- Outer of two upright plates that hold the top pin of a tipping cylinder, at the end of a steel tipping body. It also closes the end of a sheet hood.
- Datum: pin axis (y = 0, z = 0), seen from the end.
- The pin runs in a steel boss, 70 outside, 38.4 bore, 30 long. Its keeper takes an M16 bolt at y = 65, z = 0.
- The hood's top is level at z = 101 to y = ±110, then falls 19 degrees. Other plates take over at y = ±1,130.
- Two gussets meet this plate's inner face. Their edges start at y = ±120, z = 57 and run 150 down and outward, 28 degrees from upright.
- Load: 157 kN up.
- The cylinder swings 25 degrees either way below; tub down, its pipe fitting reaches z = −132.
- Two a trailer, 600 a year.

This plate carries the pin's push sideways into the two gussets. They stand roughly 290 apart at the height of the pin, so the moment at the middle is 157 kN × 290 / 4 = 11.4 kNm. I take 10 mm S355 and make the middle 156 deep, from the hood's top to z = −55. With the boss welded into its 70.3 hole, the section there sees about 250 MPa.

Outside the gussets it only closes the hood, so the lower edge follows the roof outward and the plate narrows to 86 at its ends. That also leaves the space below open for the swinging cylinder, and the fitting clears the edge by 77.

The top edge follows the hood's outer face and covers its cut end. A 17.5 hole takes the keeper's bolt. The whole part is one flat laser outline, welded to hood, gussets and boss, then painted.

The part in CadQuery (millimetres):

```python
"""Fascia. z is height above the road, so the pin's axis is at y = 0, z = 2850; x = 0 is the middle of the plate."""

from math import cos, radians, sin, tan
import cadquery as cq

LIGHT = 4
PLATE = 6
THICK = 10
FLANGE_T = 15
BEND_R = {LIGHT: 8, PLATE: 20, THICK: 25, FLANGE_T: 45}
SEAT = 0.3
CLEAR = {8: 9, 12: 13.5, 16: 17.5, 20: 22, 24: 26}
HALF_WIDTH = 1290
TUB_FLOOR, FLOOR_HALF, FACET, FACET_ANGLES, WALL_ANGLE = 1515, 170, 150, (10, 30), 49
ROOF_ANGLE = 19
RIDGE_HALF = 110
CAP_Y = 1130
FASCIA_Z = 2795
LOWER_Z = 1605
CLOSED = 1235
RESERVE = 10  # the cylinder's stroke in hand with the tub down
BOSS_D = 70
KEEPER = 65


def polar(point, length, angle):
    return point[0] + length * cos(radians(angle)), point[1] + length * sin(radians(angle))


def whole(half):
    return [(-u, v) for u, v in reversed(half)] + list(half)


def on_wall(up, out=0):
    """A point of the tub's section: up its side wall from the last facet, and out from the middle of the plate."""
    return polar(polar(FLOOR[-1], up, WALL_ANGLE), out, WALL_ANGLE - 90)


def roof(y):
    """Height of the hood's underside."""
    return EAVE[1] + (EAVE[0] - y) * tan(radians(ROOF_ANGLE))


COS = cos(radians(WALL_ANGLE))
FLOOR = [(FLOOR_HALF, TUB_FLOOR)]
for facet_angle in FACET_ANGLES:
    FLOOR.append(polar(FLOOR[-1], FACET, facet_angle))
EDGE_Y, LIP_R = HALF_WIDTH - PLATE / 2, BEND_R[PLATE] + PLATE / 2
APEX = on_wall((EDGE_Y - FLOOR[-1][0]) / COS)
LIP_CENTRE = (EDGE_Y - LIP_R, APEX[1] - LIP_R / tan(radians(45 - WALL_ANGLE / 2)))
EAVE = polar(LIP_CENTRE, LIP_R + PLATE / 2, 90 - ROOF_ANGLE)
UPPER_Z = LOWER_Z + CLOSED + RESERVE

fascia = (
    cq.Workplane("YZ")
    .polyline(whole([
        (RIDGE_HALF, roof(RIDGE_HALF) + PLATE),
        (CAP_Y, roof(CAP_Y) + PLATE),
        (CAP_Y, roof(CAP_Y) - 80),
        (250, FASCIA_Z),
    ]))
    .close()
    .moveTo(0, UPPER_Z)
    .circle((BOSS_D + SEAT) / 2)
    .moveTo(KEEPER, UPPER_Z)
    .circle(CLEAR[16] / 2)
    .extrude(THICK / 2, both=True)
)

result = fascia
```
